When a student's program drives a robot's wrist too far, this pin ends the movement. It sits in an aluminium fork, 25 mm from the bend axis, and reaches into a curved track in the wrist, whose ends strike it. At the drive's peak torque of 16 N m that is 640 N sideways.

Distances are from the fork's outer face inward. A reamed 5 mm hole runs through to the inner face at 13.5 mm; its outer end is widened to 7.5 mm for a depth of 3.1 mm. After a 1 mm gap, the wrist's face is at 14.5 mm. The track is 6 mm wide and its floor lies at 17.5 mm, which the pin mustn't touch. A flange is later screwed over the outer face and covers the hole.

It should go in and come out by hand once that flange is off. One in each arm, 4,000 a year.

Since a flange closes the hole, the pin needs neither a press fit nor a thread to stay in, only a head that can't pass. The head is 7 mm across and 3 mm high, so it sits 0.1 mm below the face and is shut in. Sunk like that, with 0.25 mm round it, it gives fingers nothing to pull: with a plain head the pin would go in by hand but not come out. So the head has an M3 thread down its middle, 5 mm deep, and any M3 screw turned into it draws the pin out. The drilling for it ends 6.7 mm short of the fork's inner face, where the pin bends most, and takes no strength from it there.

The shank is 4.98 mm, which slides into the reamed hole by hand, and 14 mm long. It ends 17.1 mm from the outer face: 2.6 mm of it is in the track, and 0.4 mm is left to the floor.

The blow acts about 2.3 mm outside the fork, counting the gap and half the engagement. 640 N × 2.3 mm on a 5 mm pin gives 120 MPa in bending. Pre-hardened 42CrMo4 takes that many times over, so a harder crash marks the aluminium before it bends the pin. Bought hardened, it is turned and tapped from bar in a collet and needs no heat treatment after that. Small chamfers ease it into the hole.

The model, in build123d:

```python
"""Bend stop pin. z = 0 is the underside of its head, 3.1 mm in from the fork's outer face; the shank points inward, to -z."""

from dataclasses import dataclass
from math import radians, tan
from build123d import *

WAYS = {"+X": Vector(1, 0, 0), "-X": Vector(-1, 0, 0), "+Y": Vector(0, 1, 0), "-Y": Vector(0, -1, 0), "+Z": Vector(0, 0, 1), "-Z": Vector(0, 0, -1)}
PITCH = {3: 0.5}


def on(way, level, a=0, b=0):
    """The plane that faces `way` at `level`, with its origin at the two other coordinates."""
    origin = {"X": (level, a, b), "Y": (a, level, b), "Z": (a, b, level)}[way[1]]
    return Plane(origin, x_dir=(0, 1, 0) if way[1] == "X" else (1, 0, 0), z_dir=WAYS[way])


def stepped(steps, edge, inside=False):
    """The (radius, z) corners of turned steps, with every outer corner chamfered."""
    sign, points = -1 if inside else 1, []
    for k, (d, low, high) in enumerate(steps):
        proud = [d > 0 and (not 0 <= j < len(steps) or sign * (d - steps[j][0]) > 0) for j in (k - 1, k + 1)]
        points += [(d / 2 - sign * edge, low), (d / 2, low + edge)] if proud[0] else [(d / 2, low)]
        points += [(d / 2, high - edge), (d / 2 - sign * edge, high)] if proud[1] else [(d / 2, high)]
    return points


@dataclass
class Holes:
    """A pattern of like holes in the face that looks `way` at `level`."""
    way: str
    level: float
    at: list
    d: float
    depth: float
    kind: str = "drill"  # drill, tap, ream or spot (flat bottom)
    blind: bool = False
    counterbore: tuple = None
    countersink: float = 0
    tilt: float = 0  # of the whole pattern about x

    @property
    def drill_d(self):
        return round({"tap": self.d - PITCH.get(self.d, 0), "ream": self.d - 0.2}.get(self.kind, self.d), 2)

    @property
    def drill_depth(self):
        return self.depth + self.blind * {"tap": 2.5 * PITCH.get(self.d, 0), "ream": 1}.get(self.kind, 0)

    def places(self, lift=0):
        return [Rot(self.tilt, 0, 0) * on(self.way, self.level, *p).offset(lift).location for p in self.at]


@dataclass
class Turned:
    """Steps (diameter, from z, to z) outside and inside; outer corners are chamfered by `edge`."""
    outside: list
    inside: list = ()
    edge: float = 0.5


G6 = -0.02
STOP_DOWEL = (5, 14)
BEND_PIN_HEAD = (7, 3)  # it is shut in between its counterbore and the flange over the fork's outer face
BEND_PIN = Turned([(STOP_DOWEL[0] + G6, -STOP_DOWEL[1], 0), (BEND_PIN_HEAD[0], 0, BEND_PIN_HEAD[1])], edge=0.3)
BEND_PIN_TAP = Holes("+Z", BEND_PIN_HEAD[1], [(0, 0)], 3, 5, "tap", True)  # a screw in it draws the pin out


def outline(plane, points):
    """A polygon; a third number at a corner is its radius."""
    with BuildSketch(plane) as sketch:
        with BuildLine():
            Polyline([p[:2] for p in points], close=True)
        make_face()
        for a, b, r in (p for p in points if len(p) == 3):
            fillet(sketch.vertices().sort_by_distance((a, b, 0))[0], r)
    return sketch.sketch


def spin(points, plane=Plane.XY, mode=Mode.ADD):
    """Revolves (radius, height) corners about a plane's normal."""
    half = Plane(plane.origin, x_dir=plane.x_dir, z_dir=-plane.y_dir)
    revolve(outline(half, points), Axis(plane.origin, plane.z_dir), mode=mode)


def turn(piece):
    outside = stepped(piece.outside, piece.edge)
    inside = stepped(piece.inside, piece.edge, True) or [(0, outside[0][1]), (0, outside[-1][1])]
    spin(outside + inside[::-1])


def drill(*patterns):
    """Cuts hole patterns; threads stand at their major diameter."""
    for h in patterns:
        r, core = h.d / 2, h.drill_d / 2
        mouth = [(r, 0)]
        if h.counterbore:
            mouth = [(h.counterbore[0] / 2, 0), (h.counterbore[0] / 2, -h.counterbore[1]), (r, -h.counterbore[1])]
        if h.countersink:
            mouth = [(h.countersink / 2, 0), (r, r - h.countersink / 2)]
        floor = [(0, -h.depth)]
        if h.blind:
            floor = [(core, -h.depth), (core, -h.drill_depth)] * (core < r) + [(0, -h.drill_depth - core * tan(radians(20)))]
        with BuildPart(mode=Mode.PRIVATE) as tool:
            spin([(0, 0), *mouth, (r, -h.depth), *floor])
        with Locations(*h.places()):
            add(tool.part, mode=Mode.SUBTRACT)


def turned(piece, *holes):
    with BuildPart() as part:
        turn(piece)
        drill(*holes)
    return part.part


result = turned(BEND_PIN, BEND_PIN_TAP)
```
